- Left half of a toy bulldog's hollow head. It joins the right half at y = 0 and carries eyes, ear, muzzle and brow stripe.
- Datum: x forward from the dog's waist, y left, z up from the soles.
- Neck: a wall 1.5 mm thick whose front face slopes through x, z = (48.5, 99), (50.9, 90) and (54.5, 81). Its opening spans z = 77.9 to 101.6 and y = 0 to 11.1. The neck's halves close round the head sideways, and the eyes' wires pass through.
- Right half: 2.2 × 8 mm tapping screws arrive at x, z = (67, 122) and (86, 73.5), their heads seated 2.6 mm beyond the seam.
- Eye bar: 1.5 mm thick from x = 75.5, its end 5 mm high at z = 103.5, out to y = 31.5. Its eye, 14.8 mm across, looks forward at y = 21.6 and ends at x = 96.8.
- Ear tongue: x = 68 to 78.4, z = 129.1 to 132.1, tip at y = 12.
- 3 mm pegs on the seam: muzzle at z = 76 and 90, stripe at x = 68 and 86.
- Falls: 330 g from 0.9 m. 100,000 a year.

Everything the head holds can be caught between two halves, entered from the side or pegged into the seam, so the half draws in one direction, along y.

It is injection moulded in ABS with a 1.6 mm wall, for the falls and because muzzle, stripe and ear can be cemented to it.

At the neck a hollow spigot with 2 mm walls passes the opening. A flange 3.2 mm larger lies behind the neck's wall and a shoulder in front, with 0.05 mm of play on each face. The head then needs no screw to the body, and the wires run through the middle.

Two bosses take the screws. Each ends in a spigot 4.3 mm across and 1 mm long that lines up the halves. A pocket takes the end of the eye bar, and an opening cut from the side shows the eye. The ear's socket is blind, so cement stays in it, and the muzzle and stripe pegs enter holes split by the seam.

The cheek panel is raised 1.3 mm, and brow slots 0.7 mm deep give the face its frown. If the hollow did not follow the panel, the cheek would be 2.9 mm thick beside a 1.6 mm wall: it would take about three times as long to cool and could sink where it shows. So the hollow goes 1.3 mm deeper behind the panel, and the wall is 1.6 mm there too. The hollow's edge lies 1.6 mm inside the panel's at the seam and 2.1 mm at the side, which gives the core its draft and keeps the wall whole under the panel's sloping edge.

The model, in CadQuery:

```python
"""Head left."""

import math
import cadquery as cq

WALL = 1.5
RIB = 1.2
GAP = 0.15  # between mouldings that meet
CEMENT = 0.05  # bond line
DRAFT = math.tan(math.radians(1))
CORE_DRAFT = math.tan(math.radians(0.6))  # ribs and deep bosses
RIM_THINNING = 0.85  # sculpted walls thin toward the rim, for the core's draft
SCREW_PILOT = 1.7
SCREW_LENGTH = 8
BOSS_D = 4.4
SPIGOT, WELL_FLOOR = 1.0, 2.6
PEG_D = 3.0
HEAD = (
    (0, ((75, 137.3), (90, 134.7), (101, 125.5), (106, 110), (106, 93), (101.4, 74.5), (84.5, 65.5), (68, 68.5), (57, 80), (50.5, 98), (50.5, 116), (60, 131.5))),
    (10, ((75, 136.3), (89.3, 133.6), (99.7, 124.6), (104.6, 109.5), (105.2, 93), (100.8, 75), (84.5, 66.1),
        (68.3, 69), (57.5, 80.3), (51.1, 98), (51.2, 115.7), (60.6, 130.6))),
    (20, ((74, 132.5), (86.3, 130), (95, 122.3), (99.3, 109), (102, 93.5), (99, 76.5), (84, 67.3), (69, 70), (58.5, 81), (52.3, 98), (52.8, 114), (61.5, 127.5))),
    (28, ((72, 124.5), (81.5, 122.5), (88, 116.5), (92.3, 106), (96, 93), (94.7, 79), (83, 69.8), (70, 72), (60.3, 82.2), (54.7, 97), (55.4, 110.5), (62.5, 121))),
    (33, ((70.5, 113.5), (77, 112), (81.5, 107.5), (84.5, 100), (87, 91), (86.5, 81), (79, 74.5), (70.5, 76), (63, 84), (59, 95), (59.5, 104.5), (64, 111))),
    (35.3, ((70, 102), (73.5, 101), (76, 98.5), (77.5, 94.5), (78, 89.5), (77, 85), (74, 82), (70, 82.5), (66.3, 86.5), (64.4, 92), (64.6, 97.5), (66.8, 101))),
    (36, ((70.5, 94), (71.7, 93.7), (72.6, 92.8), (73, 91.6), (73, 90.3), (72.5, 89), (71.5, 88.3), (70.2, 88.4), (69, 89.4), (68.4, 91), (68.5, 92.5), (69.3, 93.6))),
)
HEAD_WALL, JAW_PANEL_RISE, BROW_SLOT_DEPTH, CREASE_DEPTH = 1.6, 1.3, 0.7, 0.6
JAW_PANEL = [(44, 111), [(55, 107.5), (65, 102.6), (79, 99)], [(77, 96), (75, 90), (74.3, 83.5)], (70, 82), (66, 77), (60, 68), (44, 68)]
BROW_CREASE = [(80, 129.6), (87, 129.8), (104, 128.4), (104, 129.8), (87, 131.2), (80, 131)]
TEMPLE_CREASE = [[(55.2, 108.5), (56.5, 115.6), (62, 122.6)], [(61.4, 123.1), (55.8, 115.9), (54.4, 108.7)]]
BROW_SLOTS = (((91.3, 126.3), (93.2, 120)), ((96, 126.3), (98, 120.3)))
BROW_SLOT_W = 1.6
EYE_SOCKET = [[(80.8, 99.3), (85, 106.3), (90, 110.8), (95.5, 111.6), (100.3, 109.8), (103.6, 106)], (104.5, 102), [(101, 96.3), (95, 95.4), (88, 96)]]
EYE_Y, EYE_Z, EYE_D = 21.6, 103.5, 14.6
EYE_PLATE_X = 75.5
EYE_LENS_X = 90
EYE_FLOOR_Y = 13.5
EYE_TAB_H, EYE_TAB_Y = 5, 31.5
HEAD_SCREWS = ((67, 122), (86, 73.5))  # under the ear and the muzzle
SPIGOT_Z, SPIGOT_Y, SPIGOT_WALL = (78, 101.5), 11, 2  # the head's hollow spigot passes the neck's front wall
NECK_FLANGE, NECK_PLAY = 3.2, 0.05  # its flange lies behind that wall, and its shoulder in front
MUZZLE_PEGS = (76, 90)  # heights
STRIPE_PEGS = (68, 86)
EAR = (
    (55, ((13, 119), (17.5, 128), (23, 133.9), (28.3, 135.6), (33, 132.6), (36.3, 125.5), (38.8, 116), (39.5, 105), (28, 100), (14, 106))),
    (64, ((13.7, 123), (18.6, 132.6), (24.4, 137.9), (30.3, 139.6), (36, 136.4), (39.6, 128), (41.8, 117.5), (42.3, 105), (29, 100), (14, 107))),
    (73, ((14, 124), (19, 133.6), (25, 139.1), (31, 140.8), (37, 137.6), (40.8, 129), (42.8, 118), (43.2, 105), (30, 100), (14, 108))),
    (82, ((13.7, 123.5), (18.7, 132.9), (24.5, 138.1), (30.2, 139.6), (35.8, 136.4), (39.6, 128.2), (41.9, 117.5), (42.4, 105), (29, 100), (14, 107))),
    (92, ((13, 121), (18, 129.5), (23, 134.6), (28, 135.8), (32.5, 132.6), (36, 125.5), (38.6, 116), (39.3, 105), (28, 100), (14, 106))),
)
EAR_TONGUE, EAR_TONGUE_Y = (68, 78.4, 129.1, 132.1), 12  # x, x, z, z, and its tip: it is cemented in a blind socket of the head
NECK_FACE = [(47.8, 104), (48.5, 99), (50.9, 90), (54.5, 81), (57.9, 75.5), (62, 70.8), (66, 67.6)]  # follows the back of the head
NECK_Y = 17
AXES = {"X": cq.Vector(1, 0, 0), "Y": cq.Vector(0, 1, 0), "Z": cq.Vector(0, 0, 1)}


def point(axis, u, v, h):
    """(u, v) of an outline that is seen along axis, at h on that axis."""
    return cq.Vector(*{"X": (h, u, v), "Y": (u, h, v), "Z": (u, v, h)}[axis])


def runs_of(outline):
    return [item if isinstance(item, list) else [item] for item in outline]


def inset(outline, by):
    """The outline moved inward, corner by corner."""
    runs = runs_of(outline)
    flat = [(cq.Vector(*p), 0 < k < len(run) - 1 or len(runs) == 1) for run in runs for k, p in enumerate(run)]
    spots = [p for p, _ in flat]
    hand = math.copysign(1, sum(a.cross(b).z for a, b in zip(spots, spots[1:] + spots[:1])))
    moved = []
    for before, (p, smooth), after in zip(spots[-1:] + spots[:-1], flat, spots[1:] + spots[:1]):
        n1, n2 = (cq.Vector(0, 0, hand).cross(d).normalized() for d in (p - before, after - p))
        q = p + ((n1 + n2).normalized() if smooth else (n1 + n2) / max(1 + n1.dot(n2), 0.3)) * by
        moved.append((q.x, q.y))
    feed = iter(moved)
    return [[next(feed) for _ in run] for run in runs]


def wire(outline, h, like):
    """An outline as a closed wire. Curves take their spacing from like, so that the tiers of a loft match."""
    runs, edges = [[point("Y", *p, h) for p in run] for run in runs_of(outline)], []
    for run, pattern, following in zip(runs, runs_of(like), runs[1:] + runs[:1]):
        if len(run) > 1:
            steps = [math.dist(a, b) for a, b in zip(pattern, pattern[1:])]
            edges.append(cq.Edge.makeSpline(run, parameters=[sum(steps[:k]) for k in range(len(run))]))
        edges.append(cq.Edge.makeLine(run[-1], following[0]))
    return cq.Wire.assembleEdges(edges)


def slab(outline, *tiers):
    """One outline through tiers of (h, inset)."""
    outlines = [inset(outline, by) for _, by in tiers]
    return cq.Solid.makeLoft([wire(o, h, outlines[0]) for o, (h, _) in zip(outlines, tiers)], True)


def drafted(outline, start, end, by=0.0, draft=DRAFT):
    """An outline, inset by `by` at start, that narrows toward end; a negative draft widens it."""
    return slab(outline, (start, by), (end, by + abs(end - start) * draft))


def oblong(u0, u1, v0, v1):
    return [(u0, v0), (u1, v0), (u1, v1), (u0, v1)]


def slot(a, b, width, start, end, draft=-DRAFT):
    """A round-ended slot from a to b, which widens toward end."""
    a, b = cq.Vector(*a), cq.Vector(*b)
    along = (b - a).normalized()
    across, wires = cq.Vector(-along.y, along.x), []
    for h, r in ((start, width / 2), (end, width / 2 - abs(end - start) * draft)):
        p = [point("Y", q.x, q.y, h) for q in (a + across * r, b + across * r, b + along * r, b - across * r, a - across * r, a - along * r)]
        wires.append(cq.Wire.assembleEdges([
            cq.Edge.makeLine(p[0], p[1]),
            cq.Edge.makeThreePointArc(p[1], p[2], p[3]),
            cq.Edge.makeLine(p[3], p[4]),
            cq.Edge.makeThreePointArc(p[4], p[5], p[0]),
        ]))
    return cq.Solid.makeLoft(wires, True)


def turned(at, *profile, axis="Y"):
    """A round feature at (u, v). The profile is (diameter, h) from one end to the other."""
    profile = [(0, profile[0][1]), *profile, (0, profile[-1][1])]
    spots = [point(axis, at[0] + d / 2 * math.cos(1), at[1] + d / 2 * math.sin(1), h) for d, h in profile]
    foot = point(axis, *at, 0)
    return cq.Solid.revolve(cq.Wire.makePolygon(spots, close=True), [], 360.0, foot, foot + AXES[axis])


def post(at, d, tip, root):
    """A boss or a bore of diameter d at tip, with draft toward root."""
    length = abs(root - tip)
    return turned(at, (d, tip), (d + 2 * length * (DRAFT if length < 14 else CORE_DRAFT), root))


def pin(at, d, root, tip):
    """A short straight peg with a lead-in at its tip."""
    lead = math.copysign(0.3, tip - root)
    return turned(at, (d, root), (d, tip - lead), (d - 0.6, tip))


def deep_seat(at, d, mouth, floor):
    """A hole along y that is d across at its floor and widens, for the draft, to a lead-in."""
    wide = d + 2 * (floor - mouth) * CORE_DRAFT * 1.2
    return turned(at, (wide + 0.4, mouth - 0.2), (wide + 0.4, mouth), (wide, mouth + 0.2), (d, floor))


def net(rings, axis):
    """Points on a smooth surface through rings of (h, points), closer and more evenly spaced. Between rings it never overshoots."""
    rows = []
    for h, points in rings:
        curve = cq.Edge.makeSpline([point(axis, *p, h) for p in points], periodic=True, parameters=list(range(len(points) + 1)))
        rows.append([c for k in range(2 * len(points)) for c in curve.positionAt(k / 2, mode="parameter").toTuple()])
    steps = [math.dist(a, b) for a, b in zip(rows, rows[1:])]
    rates = [[(v - u) / h for u, v in zip(a, b)] for a, b, h in zip(rows, rows[1:], steps)]
    inner = [[2 * p * q / (p + q) if p * q > 0 else 0 for p, q in zip(a, b)] for a, b in zip(rates, rates[1:])]
    ends = [[r * min(max((3 - s / r) / 2, 0.6), 1.5) if r else 0 for r, s in zip(rates[k], inner[k])] for k in (0, -1)]
    slopes, grid, count = [ends[0], *inner, ends[1]], [], 3 * len(rings) - 2
    for i in range(count):
        s, k = i * sum(steps) / (count - 1), 0
        while k < len(steps) - 1 and s > steps[k]:
            s, k = s - steps[k], k + 1
        t, h = s / steps[k], steps[k]
        row = [(1 + 2 * t) * (1 - t) ** 2 * a + t * (1 - t) ** 2 * h * p + t * t * (3 - 2 * t) * b + t * t * (t - 1) * h * q
            for a, b, p, q in zip(rows[k], rows[k + 1], slopes[k], slopes[k + 1])]
        grid.append([cq.Vector(*row[j : j + 3]) for j in range(0, len(row), 3)])
    return grid


def skin(rings, depth=0.0, axis="Y"):
    """A sculpted body from its open rim (the first ring) to its crown. With depth: the surface that far under it (over it, if negative), run on past the rim."""
    grid, up = net(rings, axis), AXES[axis]
    if depth:
        hand = math.copysign(1, sum(a.cross(b).dot(up) for a, b in zip(grid[0], grid[0][1:] + grid[0][:1])))
        moved = []
        for i, row in enumerate(grid):
            moved.append([])
            for j, p in enumerate(row):
                along = grid[min(i + 1, len(grid) - 1)][j] - grid[max(i - 1, 0)][j]
                q = p - (row[(j + 1) % len(row)] - row[j - 1]).cross(along).normalized() * (hand * depth * (RIM_THINNING if i == 0 and depth > 0 else 1))
                if i == 0:
                    q = q + along * (((p - q).dot(up) - min(abs(depth), 0.5)) / along.dot(up))
                elif i == len(grid) - 1:
                    q = q + up * ((p - q).dot(up) - depth)
                moved[-1].append(q)
        grid = moved
    return cq.Solid.makeLoft([
        cq.Wire.assembleEdges([cq.Edge.makeSpline(row, periodic=True, parameters=list(range(len(row) + 1)))]) for row in grid
    ])


def spigot(at):
    return pin(at, BOSS_D - 0.1, 0.5, -SPIGOT)


def pilot(at):
    """From the spigot's end to half a millimetre past the screw's tip."""
    return deep_seat(at, SCREW_PILOT - 0.05, -SPIGOT, SCREW_LENGTH - WELL_FLOOR + 0.5)


def behind_neck(by, draft):
    """All that lies behind the neck's face, moved back by so much at the seam, and on by draft."""
    outline = [(30, 120), (NECK_FACE[0][0], 120), *NECK_FACE, (NECK_FACE[-1][0], 40), (30, 40)]
    return drafted(outline, -1, NECK_Y, by - draft, draft=draft)


def spigot_body(by=0.0, start=0):
    return drafted(oblong(40, 66, *SPIGOT_Z), start, SPIGOT_Y - by, by, draft=CORE_DRAFT)


def neck_spigot():
    """Shoulder, spigot and flange: the neck's front wall lies in the groove between them."""
    groove = behind_neck(-NECK_PLAY, -CORE_DRAFT).cut(behind_neck(WALL + NECK_PLAY, CORE_DRAFT), spigot_body(start=-2))
    whole = drafted(oblong(41, 64, SPIGOT_Z[0] - NECK_FLANGE, SPIGOT_Z[1] + NECK_FLANGE), 0, SPIGOT_Y + NECK_FLANGE, draft=CORE_DRAFT)
    return whole.cut(groove, behind_neck(WALL + NECK_PLAY + SPIGOT_WALL + 0.2, -CORE_DRAFT))


def eye_socket(by=0.0):
    return drafted(EYE_SOCKET, EYE_FLOOR_Y + by, 42, by, draft=-DRAFT)


def ear_tongue(by=0.0, top=EAR_TONGUE[3]):
    x0, x1, foot, _ = EAR_TONGUE
    flare = (top - foot) * DRAFT
    return drafted([(x0, foot), (x1, foot), (x1 + flare, top), (x0 - flare, top)], EAR_TONGUE_Y - GAP + by, 36, by, draft=-DRAFT)


def ear_socket():
    """It takes the tongue, and the ear's slope where that runs down into the tongue."""
    return ear_tongue(-CEMENT).fuse(ear_tongue(-CEMENT, 140).intersect(skin(EAR, -CEMENT, "X")))


def jaw_panel():
    """The raised cheek, with its sloping edge."""
    return skin(HEAD, -JAW_PANEL_RISE).intersect(slab(JAW_PANEL, (0, -1), (34.6, -0.5), (38, 2.4)))


def jaw_hollow():
    """The hollow's step behind the raised cheek, which keeps the wall even. It narrows outward, for the core's draft and the panel's sloping edge."""
    return skin(HEAD, HEAD_WALL - JAW_PANEL_RISE).intersect(slab(JAW_PANEL, (-1, HEAD_WALL - 1), (34.6, HEAD_WALL), (35.8, HEAD_WALL + 1)))


bosses = [post(p, BOSS_D, -1, 40) for p in HEAD_SCREWS]
tab = oblong(EYE_PLATE_X, EYE_PLATE_X + WALL, EYE_Z - EYE_TAB_H / 2, EYE_Z + EYE_TAB_H / 2)
pocket_y = EYE_Y + EYE_D / 2 + 0.3
lids = eye_socket(-1.4).intersect(drafted(oblong(EYE_LENS_X + 1.4, 120, 80, 130), 0, 50, 0.4, draft=-CORE_DRAFT))
hollow = skin(HEAD, HEAD_WALL).cut(*bosses, lids, ear_tongue(-WALL, 140), drafted(tab, pocket_y, 40, -RIB, draft=-DRAFT))

head = (
    cq.Workplane(obj=skin(HEAD))
    .union(jaw_panel())
    .union(neck_spigot())
    .cut(hollow)
    .cut(jaw_hollow())
)
for crease in (BROW_CREASE, TEMPLE_CREASE):
    head = head.cut(drafted(crease, -1, 40, 0.1, draft=-CORE_DRAFT).cut(skin(HEAD, CREASE_DEPTH)))
for a, b in BROW_SLOTS:
    head = head.cut(slot(a, b, BROW_SLOT_W, 5, 40).cut(skin(HEAD, BROW_SLOT_DEPTH)))
head = (
    head.cut(eye_socket())
    .cut(ear_socket())
    .cut(spigot_body(SPIGOT_WALL, -1))
    .cut(drafted(tab, pocket_y - 1, EYE_TAB_Y + 0.2, -0.1))
)
for z in MUZZLE_PEGS:
    head = head.cut(turned((0, z), (PEG_D + 0.1, 96), (PEG_D + 0.1, 110), axis="X"))
for x in STRIPE_PEGS:
    head = head.cut(turned((x, 0), (PEG_D + 0.1, 131), (PEG_D + 0.1, 140), axis="Z"))
for p in HEAD_SCREWS:
    head = head.union(spigot(p)).cut(pilot(p))

result = head
```
